- Seals and supports the 10 mm polished steel ball of a small hand valve. One design has to serve both below and above the ball.
- Both places are in an 11 mm bore. Below, the floor is 7.7 mm from the ball's centre, and an 8 x 1.5 O-ring lies between floor and seat to press the seat up.
- Above, a flat retainer stops the seat 6.5 mm from the ball's centre. It has a recess 7.5 mm across and 1.2 deep.
- A 4 mm passage must stay open through the lower one.
- Refrigerant with some oil, from vacuum to 42 bar, on either side. The ball makes quarter turns by hand.
- Four per machine, 8,000 a year.

The ball must turn by hand and still seal gas, so the seat is turned from PTFE: low friction, and untouched by refrigerant and oil.

It is a disc 10.9 mm across, its back 6.5 mm from the ball's centre, which leaves the O-ring 1.2 mm and so a 0.3 mm squeeze. A 7.2 mm collar, 0.9 long, keeps the O-ring out at the bore wall, and drops into the retainer's recess when the seat is used on top.

The ball meets a 120 degree cone, touching first on a 5 mm circle, just outside the 4 mm passage. A cone needs no matched radius and beds itself in.

The worst load is 42 bar under the lower seat: 4.2 x 95 mm² = 400 N, passed through the ball to the upper one. Spread over the cone's 28 mm² that is 14 MPa, and PTFE will creep under it. The O-ring and the pressure follow the wear up, but the O-ring has only its 0.3 mm to give.

The upper seat could use all of that up by itself. Its cone lies wholly over the retainer's recess, and in a recess 1.2 deep the collar would end 0.3 mm short of the floor, so the 400 N would hang on a ring of PTFE in shear: π x 7.2 x 2.8 = 63 mm², or 6.3 MPa. PTFE won't hold that for long. It would sag the 0.3 mm, the O-ring would go slack, and the valve could leak under vacuum. So I ask the retainer's designer for a recess 0.9 deep instead of 1.2, with its floor for the collar to stand on. Until the retainer has it, the upper seat isn't backed, and the valve shouldn't be made. A collar 1.2 long would reach the deeper floor, but the lower seat would then stand on the floor of the bore, with no play for the O-ring to take up.

CAD program (CadQuery, mm):

```python
"""Seat."""

import cadquery as cq
from math import radians, sin, tan

VALVE_BALL = 10
PASSAGE_D = 4
SEAT_BORE, SEAT_FACE, SEAT_BACK, SEAT_FLOOR, SEAT_ANGLE = 11, 3.7, 6.5, 7.7, 120  # heights from the ball's centre; an O-ring 8 x 1.5 on the floor presses the lower seat up
SEAT_CONE = 2 * (VALVE_BALL / 2 / sin(radians(SEAT_ANGLE / 2)) - SEAT_FACE) * tan(radians(SEAT_ANGLE / 2))
SEAT = [(3.6, 0.3 - SEAT_FLOOR), (3.6, -SEAT_BACK), (SEAT_BORE / 2 - 0.05, -SEAT_BACK), (SEAT_BORE / 2 - 0.05, -SEAT_FACE)]

cone_depth = (SEAT_CONE - PASSAGE_D) / 2 / tan(radians(SEAT_ANGLE / 2))

seat = (
    cq.Workplane("XZ")
    .polyline([
        (PASSAGE_D / 2, SEAT[0][1]),
        *SEAT,
        (SEAT_CONE / 2, -SEAT_FACE),
        (PASSAGE_D / 2, -SEAT_FACE - cone_depth),
    ])
    .close()
    .revolve(360, (0, 0, 0), (0, 1, 0))
)

result = seat
```
